An 80 kN cylinder, 120 kN for short, pushes on an eye that stands out beside a hollow steel girder. The girder must keep its square section there, and this part holds it from inside, on a level 150 mm above the eye. The side walls are 178 mm apart. The front wall is upright. The rear wall leans forward at 49 degrees to the level; at the part's underside its inner face is 436 mm behind that of the front wall, and it comes 0.87 mm nearer for each millimetre of height. The part is welded through the open front, before the front wall closes the girder. Four are needed a year.

A flat plate across the hollow stops the four walls from folding into a diamond, and beyond its outline it needs only a hole. I take 6 mm S355, which welds readily to a steel girder, and cut it by laser.

Over the plate's thickness the leaning rear wall comes 5 mm nearer, so the gap at its upper face is 431 mm. I cut the plate to 431 × 178 mm with square edges. The rear edge then touches the wall at the top and leaves an open vee of 5 mm below, which is the weld's groove. A bevelled edge would close that groove and cost another operation.

The full width of 178 lets both side edges be welded to the walls that the cylinder tries to shift. The corners are rounded by 5 mm.

Without a hole, the plate would shut off the top 300 mm of the girder. The holes for air, cavity wax and condensate are all in the girder's bottom, and the rounded corners at the front leave gaps of only 2 mm, too small for wax. So the plate has a hole of 40 mm in its middle, cut by the same laser. Between the hole and each side wall 69 mm of plate remain.

The model, in OpenSCAD:

```openscad
// Diaphragm. Square-cut; it meets the sloping back in a vee for the weld.
//
// x points forward, and its zero lies 741 in front of the front wall's inner face; z = 0 is the underside.

$fn = 96;
eps = 0.01;

DECK_Z = 310;  // the deck over the fork's heel
WALL = 6;
FORK_IN = 330;
FORK_OUT = 520;
DECK_T = 8;
BEAM = 80;
TINE_TOP = -DECK_T - BEAM;
FORK_BACK = [[-915, 1460], [-1560, 720], [-1560, 10], [-1260, -DECK_Z]];
FORK_THROAT = [[780, TINE_TOP], [-1040, TINE_TOP], [-1240, 130], [-1240, 530]];
FORK_CAP = [FORK_THROAT[3], [-735, 935], [-735, 1460], FORK_BACK[0]];
DIAPHRAGM_Z = 1150;
DIAPHRAGM_HOLE = 40;  // lets air, cavity wax and condensate through

GIRDER_W = FORK_OUT - FORK_IN - 2 * WALL;

function heading(a, b) = atan2(b[1] - a[1], b[0] - a[0]);

slope = heading(FORK_BACK[1], FORK_BACK[0]);
rear = FORK_BACK[1][0] + ((DIAPHRAGM_Z + WALL - FORK_BACK[1][1]) * cos(slope) + WALL) / sin(slope);
front = FORK_CAP[2][0] - WALL;

module panel(size, radius) {
    offset(r = radius)
        square([size[0] - 2 * radius, size[1] - 2 * radius], center = true);
}

translate([(rear + front) / 2, 0, 0])
    difference() {
        linear_extrude(height = WALL)
            panel([floor(front - rear), GIRDER_W], 5);
        translate([0, 0, -eps])
            cylinder(d = DIAPHRAGM_HOLE, h = WALL + 2 * eps);
    }
```
